Two of these a year hold the drive motors of a small indoor robot in their legs, against jolts and a 0.016 N m stall torque. The motor, 42.5 g, is 24.2 mm across with flats 18.3 mm apart and 30.8 mm long from its mounting face; its first 11 mm lie in the leg, and the cup holds the rest. On the motor's axis as datum, with the flats at y ±9.15, the leg ends in two pillars with 1.8 mm pilot holes at (2.6, ±13.2), and the motor's rear end has two terminals at x ±8, 2.4 mm wide, which must stay free for soldered wires.

The cup must press the motor against its mounting face and leave the terminals open. It is a close sleeve with a flange, printed in PA12 powder because two pieces do not pay for a mould.

The sleeve follows the can and its flats with 0.3 mm of play and has 1.5 mm walls, so it helps to stop the motor turning. It is 19.2 mm deep, 0.6 mm less than the 19.8 mm of motor that stand out of the leg. At the full 19.8 mm flange and rim touch down together, with no squeeze, and a few tenths of a millimetre of print error leave the motor loose. With the shorter sleeve the flange stands 0.6 mm off the pillars, and its screws pull the rim against the motor. Its end is open except for a narrow rim that bears on the edge of the motor's end cap. Through the opening, 20.2 mm wide between its round ends, the terminals come out with about 2 mm to spare.

A 36 mm flange, 2.5 mm thick, is screwed to the pillars. Its two 2.6 mm screw holes sit beside the flats, where the sleeve is narrowest. A chamfer at the mouth guides the motor in.

The model, in FreeCAD:

```python
"""Motor cup."""

import math

import FreeCAD as App
import Part
from FreeCAD import Vector

LEAD_IN = 0.4  # chamfer at the cup's mouth
PLAY = 0.3  # a side, at faces that stay as printed
SPIGOT_L = 11
SMALL_CLEAR = 2.6
PILLAR_X = 2.6
CUP_SCREWS = [(PILLAR_X, 13.2), (PILLAR_X, -13.2)]
CUP_WALL, CUP_FLANGE_D, CUP_FLANGE_T = 1.5, 36, 2.5
CUP_GAP = 0.6  # the flange stands so far off the pillars, so that its screws press the motor home
MOTOR_D = 24.2
MOTOR_FLATS = 18.3
MOTOR_L = 30.8


def can_outline(more, z):
    """The motor's can with its two flats, larger all round by more."""
    r = MOTOR_D / 2 + more
    y = MOTOR_FLATS / 2 + more
    x = math.sqrt(r**2 - y**2)
    a, b = Vector(-x, -y, z), Vector(x, -y, z)
    c, d = Vector(x, y, z), Vector(-x, y, z)
    return Part.Face(Part.Wire([
        Part.LineSegment(a, b).toShape(),
        Part.Arc(b, Vector(r, 0, z), c).toShape(),
        Part.LineSegment(c, d).toShape(),
        Part.Arc(d, Vector(-r, 0, z), a).toShape(),
    ]))


depth = MOTOR_L - SPIGOT_L - CUP_GAP
cup = Part.makeCylinder(CUP_FLANGE_D / 2, CUP_FLANGE_T, Vector(0, 0, -CUP_FLANGE_T))
cup = cup.fuse(can_outline(PLAY + CUP_WALL, 0).extrude(Vector(0, 0, -depth - CUP_WALL))).removeSplitter()
cup = cup.cut(can_outline(PLAY, 0).extrude(Vector(0, 0, -depth)))

# the edges of the mouth: all at the top but the flange's rim
mouth = [e for e in cup.Edges
         if abs(e.CenterOfMass.z) < 1e-4 and e.BoundBox.YLength < MOTOR_D]
cup = cup.makeChamfer(LEAD_IN, mouth)

cup = cup.cut(can_outline(-2, 0).extrude(Vector(0, 0, -depth - CUP_WALL)))  # the rim that is left bears on the motor's end cap
for x, y in CUP_SCREWS:
    cup = cup.cut(Part.makeCylinder(SMALL_CLEAR / 2, CUP_FLANGE_T, Vector(x, y, -CUP_FLANGE_T)))

result = cup
Part.show(result)
```
